At the low end of a chip conveyor the belt turns round an axle 64 mm above the casing's underside, and a half-round end must close the trough there and let 50 l/min of coolant out into the host's tank while chips are swept on. Measured from the axle, it meets a 3 mm floor whose underside is 64 below, a bar whose underside is 64 above, and two side walls with inner faces 587 apart; the belt's cleats sweep a width of 475 at radius 55.4, and the wings at its edges reach radius 58.7. The lowest line rests on the host's floor, the coolant carries fine steel chips, and 200 conveyors a year need one each.

Coolant runs to this end by itself, so the end wall is also the drain screen. It is 3 mm S235, laser-cut flat with its slots and then rolled, which avoids cutting slots in a curved sheet.

The shell is centred on the axle. Its outer radius of 64 meets floor and bar, and its inner radius of 61 leaves 2.3 to the wings and about 5.5 to the cleats, so the cleats carry stray chips round instead of letting them pile up.

There are 59 slots, 3 wide at a pitch of 8. They span 58 x 8 + 3 = 467, inside the 475 that the cleats sweep, and run along the travel. They start 6 degrees past the lowest line, since the host's floor would cover them there, and end at 60 degrees, where the outside has risen 64 x (1 - cos 60°) = 32. I estimate that 50 l/min will stand less than 10 deep, still to be tested.

The part in build123d (millimetres):

```python
"""Tail shell. The trough drains here, at its low end, where the shell rises clear of the host's floor: 50 l/min stand 9 deep."""

import math
from build123d import *
from build123d.topology import SkipClean

PLATE = 3
SHEET = 2
WIDTH = 597
SIDE_Y = WIDTH / 2 - SHEET  # outer face of a side plate
INSIDE_Y = SIDE_Y - PLATE
DRAINS, DRAIN_W, DRAIN_PITCH = 59, 3, 8  # the slots of a coolant screen lie along the travel, within the width that the cleats sweep
TAIL_WRAP, DRAIN_FROM, DRAIN_TO = 180, 6, 60  # the tail shell and its screen, in degrees from its lowest point
RAIL_Z = 13
PITCH, HEAD_TEETH = 31.75, 9
TAIL_PITCHES = 8
ROLLER = 19.05
HEAD_R, TAIL_R = (PITCH / 2 / math.sin(math.pi / n) for n in (HEAD_TEETH, TAIL_PITCHES))
RETURN_Z = RAIL_Z + ROLLER / 2
TAIL_Z = RETURN_Z + TAIL_R
TROUGH_H = 2 * TAIL_Z  # the tail shell is centred on the axle, so that the cleats sweep it

with BuildPart() as shell, SkipClean():
    for start, end in (0, DRAIN_FROM), (DRAIN_FROM, DRAIN_TO), (DRAIN_TO, TAIL_WRAP):
        with BuildSketch(Plane.YZ.rotated((0, -start, 0))), Locations((0, (PLATE - TROUGH_H) / 2)):
            Rectangle(2 * INSIDE_Y, PLATE)
            if start == DRAIN_FROM:
                with GridLocations(DRAIN_PITCH, 0, DRAINS, 1):
                    Rectangle(DRAIN_W, PLATE, mode=Mode.SUBTRACT)
        revolve(axis=-Axis.Y, revolution_arc=end - start, clean=False)

result = shell.part
```
